We need the door for a control desk's side. Seen from outside, with the doorway's lower corner on the lock side as origin, the opening's corners are (0, 0), (649, 0), (649, 844), (294, 844) and (0, 674) mm. Two upright 6 mm hinge pins stand at x = 637.5, 9 mm behind the outer face. A foam seal runs round inside, its free surface 17 mm behind that face, and wants about 3 mm of squeeze. The door carries a filter fan centred at (537, 727), which needs a 125 mm square opening and M4 screws at the corners of a 138 mm square. The lock's 18.6 mm barrel is at (38, 455), with M4 screws at (38, 372) and (38, 427). An M6 stud for the door's earth lead is welded on inside, at (551, 387). The desk is to be IP32, and the door should open past 90°. 300 a year.

A flat sheet this size would flutter and leave raw edges, so the door is a shallow tray: 1.5 mm DC01, laser-cut, with a flange bent along all five sides. The flanges stiffen it, take the hinge pins and press on the seal. They are 20 mm deep, which squeezes foam that starts at 17 mm by the 3 mm wanted.

Left open between the ends of the bends, the five corners would miss IP32: a rod of 2.5 mm (2.9 mm at the square corners) would pass straight into the tray, inside the line of the seal, as would water. So the corners are TIG-welded shut over the full depth of the flanges, and ground flush with the bends before the pin holes are drilled.

The outline stays 2.5 mm inside the doorway all round. With the pin 9 mm from both the edge and the face, the corner swings clear until about 104°.

Holes of 6.3 mm for the pins go through the top and bottom flanges. They are drilled after bending, so that bending errors don't tilt the hinge line. The openings for fan and lock are cut with the outline. The sheet is powder-coated last, with the earth stud, which isn't drawn here, already welded on and masked.

CAD program (CadQuery, mm):

```python
"""Door, in the coordinates of the desk's side: the doorway's lower corner on the lock side is at x = 89, y = 33. The outer face is z = 0, and the flanges point to -z."""

import math
import cadquery as cq

CLEAR = {2.5: 2.9, 3: 3.4, 4: 4.5, 5: 5.5, 6: 6.6, 8: 9, 10: 11, 12: 13.5}
BEND = 4  # outer radius of the bends in thin sheet
BOX_H = 910
DESK_T = 1.5
SLOPE_X = 390
SLOPE = 30
DOOR_X, DOOR_Z, DOOR_RIM, DOOR_GAP, DOOR_DEPTH = (89, 738), (33, 877), 33, 2.5, 20
DOOR_PIVOT = 9
HINGE_PIN = (6, 10)
LOUVRE_AT = (626, 760)
LOUVRE_CUT = 125
LOUVRE_SCREWS = 138
LOCK_AT = (127, 450)
LOCK_SPINDLE = 38


def slope_z(x):
    return BOX_H - (SLOPE_X - x) * math.tan(math.radians(SLOPE))


RIM_DROP = (DOOR_RIM - 8) / math.cos(math.radians(SLOPE))  # the sloping rim, measured upright
DOORWAY = [
    (DOOR_X[0], DOOR_Z[0]),
    (DOOR_X[1], DOOR_Z[0]),
    (DOOR_X[1], DOOR_Z[1]),
    (SLOPE_X - (BOX_H - RIM_DROP - DOOR_Z[1]) / math.tan(math.radians(SLOPE)), DOOR_Z[1]),
    (DOOR_X[0], slope_z(DOOR_X[0]) - RIM_DROP),
]
PIVOT_X = DOOR_X[1] - DOOR_GAP - DOOR_PIVOT


def block(gap, top, radius):
    """A block that stands inside the doorway by a gap, from z = top down to the flanges' rim, with its upper edges rounded."""
    return (
        cq.Workplane("XY", origin=(0, 0, top))
        .polyline(DOORWAY)
        .close()
        .offset2D(-gap)
        .extrude(-DOOR_DEPTH - top)
        .faces(">Z")
        .edges()
        .fillet(radius)
    )


# sheet with a flange along each side, closed at the corners
door = block(DOOR_GAP, 0, BEND).cut(block(DOOR_GAP + DESK_T, -DESK_T, BEND - DESK_T))

# fan cutout and its screws
fan = cq.Workplane("XY", origin=(*LOUVRE_AT, 0))
door = door.cut(fan.rect(LOUVRE_CUT, LOUVRE_CUT).extrude(-DOOR_DEPTH))
door = door.cut(fan.rarray(LOUVRE_SCREWS, LOUVRE_SCREWS, 2, 2).circle(CLEAR[4] / 2).extrude(-DOOR_DEPTH))

# lock spindle and screws
lock = cq.Workplane("XY", origin=(*LOCK_AT, 0))
door = door.cut(lock.center(0, LOCK_SPINDLE).circle(19 / 2).extrude(-DOOR_DEPTH))
door = door.cut(
    cq.Workplane("XY", origin=(*LOCK_AT, 0))
    .pushPoints([(0, -45), (0, 10)])
    .circle(CLEAR[4] / 2)
    .extrude(-DOOR_DEPTH)
)

# hinge pins, through the lower and upper flanges
door = door.cut(
    cq.Workplane("XZ", origin=(PIVOT_X, 0, -DOOR_PIVOT))
    .circle((HINGE_PIN[0] + 0.3) / 2)
    .extrude(-BOX_H)
)

result = door
```
